- Closes the back of a freeze dryer, carries its electrics (about 0.5 kg) and lets warm air out low down.
- Datum: u from the centreline, to the right seen from behind; z above the floor; mm.
- Room: 388 between the side panels' edges, z 72 to 718.
- M5 threads at u 0 and ±180, z 107 and 687, in frame walls that end at z 122 and begin at z 662.8.
- Mains inlet: (-150, 630), opening 27.5 x 31.5, M3 at ±18 sideways.
- Pump socket: (-85, 630), opening 32 x 24.5, M3 at ±20 sideways.
- Fuse holder, M12: (-85, 585).
- Power supply: (-120, 480), M3 at ±27.5 sideways.
- Relays: (90, 470), (150, 470), M4 at ±24 in height.
- Terminal blocks: (-35, 500), (-35, 580), M4 at ±25 in height.
- Control board: (120, 600), M3 at 100 x 70.
- Earth studs, M4 with a 9 mm flange, welded to the inside: (-165, 590) for the mains inlet alone, (-160, 555), (-125, 550).
- Plugs are pulled by hand; fingers stay out.
- No press tools; 300 a year.

About 0.5 kg of electrics hangs on this sheet, and users pull plugs out of it. It is 1.2 mm DC01 steel, turret punched, bent and painted.

Both long edges fold inward by 18 mm, since a flat sheet of this height would flex at every plug. The folds run only from z 126 to 658, which keeps them at least 4 mm clear of the frame's walls. Above and below them the panel lies flat on the frame.

The electrics sit above z 430 and the grille ends at z 383, so nothing covers a slot. One punch makes all 378 slots of 32 x 3 mm, about 355 cm² of opening that fingers can't enter.

Relays, terminal blocks and board get 4 and 4.2 mm holes for press-in studs and standoffs, so they can be fitted from inside alone. The three earth studs need no holes: they are welded on before painting, and their threads and flanges are masked so that the earth lugs meet bare metal. The M5 frame screws pass through 6.5 mm holes, which take up the error of a welded frame.

The part in build123d (millimetres):

```python
"""Rear panel. x is the brief's u and y its height z above the floor; the program's z points out of the cabinet, from the panel's outer face."""

from build123d import *

HALF_W = 230
BASE_Z = 72
PANEL_TOP = 716
SKIN = 1.2
SEAM = 0.6
RETURN = 36
SIDE_SLOT = (32, 3)
SIDE_PITCH = (38, 6.25)
SIDE_GRILLE_Z = 253
REAR_GRID, REAR_FOLD, REAR_FOLD_Z = (9, 42), 18, (126, 658)  # the folds stand between the walls of base and deck
REAR_SCREWS = [(u, z) for u in (-180, 0, 180) for z in (107, 687)]
CLEAR = {3: 3.4, 4: 4.5, 5: 5.5, 6: 6.6, 10: 11}
PANEL_HOLE = 6.5  # lets each panel be set on the welded frame
INLET_AT, INLET_HOLE, INLET_SCREW = (-150, 630), (27.5, 31.5), 18
OUTLET_AT, OUTLET_HOLE, OUTLET_SCREW = (-85, 630), (32, 24.5), 20
FUSE_AT, FUSE_HOLE = (-85, 585), 12.5
SUPPLY_AT, SUPPLY_SCREW = (-120, 480), 27.5
RELAYS_AT, RELAY_SCREW = [(90, 470), (150, 470)], 24
MAINS_BLOCKS_AT, MAINS_BLOCK_SCREW = [(-35, 500), (-35, 580)], 25  # live, neutral
BOARD_AT = (120, 600)
BOARD_HOLES = (100, 70)
UNDER = (Align.CENTER, Align.CENTER, Align.MAX)
CUT = Mode.SUBTRACT


def corners(size, centre=(0, 0)):
    return [(centre[0] + i * size[0] / 2, centre[1] + j * size[1] / 2) for i in (-1, 1) for j in (-1, 1)]


INLET_BOLTS = [(at[0] + way * u, at[1]) for at, u in ((INLET_AT, INLET_SCREW), (OUTLET_AT, OUTLET_SCREW)) for way in (-1, 1)]
SUPPLY_BOLTS = [(SUPPLY_AT[0] + way * SUPPLY_SCREW, SUPPLY_AT[1]) for way in (-1, 1)]
RELAY_BOLTS = [(u, z + way * RELAY_SCREW) for u, z in RELAYS_AT for way in (-1, 1)]
MAINS_BLOCK_BOLTS = [(u, z + way * MAINS_BLOCK_SCREW) for u, z in MAINS_BLOCKS_AT for way in (-1, 1)]
GEAR_STUDS = RELAY_BOLTS + MAINS_BLOCK_BOLTS


def bent(points, t):
    """Section of a sheet that lies to the left of its outer line."""
    outer = [Vector(p) for p in points]
    lefts = [Vector(0, 0, 1).cross(b - a).normalized() for a, b in zip(outer, outer[1:])]
    inner = [p + (m + n) * t / (1 + m.dot(n)) for p, m, n in zip(outer, lefts[:1] + lefts, lefts + lefts[-1:])]
    with BuildSketch() as section:
        Polygon(*outer, *inner[::-1], align=None)
        for line, radius in ((inner, t), (outer, 2 * t)):
            fillet([section.vertices().sort_by_distance(p)[0] for p in line[1:-1]], radius)
    return section.sketch


def grille(slot, pitch, grid, z, wall=Location()):
    """The slots of a grille about x = 0, y = z of that wall."""
    with BuildPart() as opening:
        with BuildSketch():
            SlotOverall(*slot)
        extrude(amount=2 * SKIN, both=True)
    return [wall * Pos(0, z) * at * opening.part for at in GridLocations(*pitch, *grid).local_locations]


x, (low, high) = HALF_W - RETURN - SEAM, REAR_FOLD_Z
with BuildPart() as panel:
    with BuildSketch(Plane.XZ.offset(-high)):
        add(bent([(x, -REAR_FOLD), (x, 0), (-x, 0), (-x, -REAR_FOLD)], SKIN))
    extrude(amount=high - low, dir=(0, -1, 0))
    with Locations((0, (BASE_Z + PANEL_TOP) / 2)):
        Box(2 * (x - 2 * SKIN), PANEL_TOP - BASE_Z, SKIN, align=UNDER)
    with BuildSketch():
        for places, d in ((REAR_SCREWS, PANEL_HOLE), (INLET_BOLTS + SUPPLY_BOLTS, CLEAR[3]), (GEAR_STUDS, 4), (corners(BOARD_HOLES, BOARD_AT), 4.2), ([FUSE_AT], FUSE_HOLE)):
            with Locations(*places):
                Circle(d / 2)
        for at, size in ((INLET_AT, INLET_HOLE), (OUTLET_AT, OUTLET_HOLE)):
            with Locations(at):
                Rectangle(*size)
    extrude(amount=-SKIN, mode=CUT)

result = panel.part - grille(SIDE_SLOT, SIDE_PITCH, REAR_GRID, SIDE_GRILLE_Z)
```
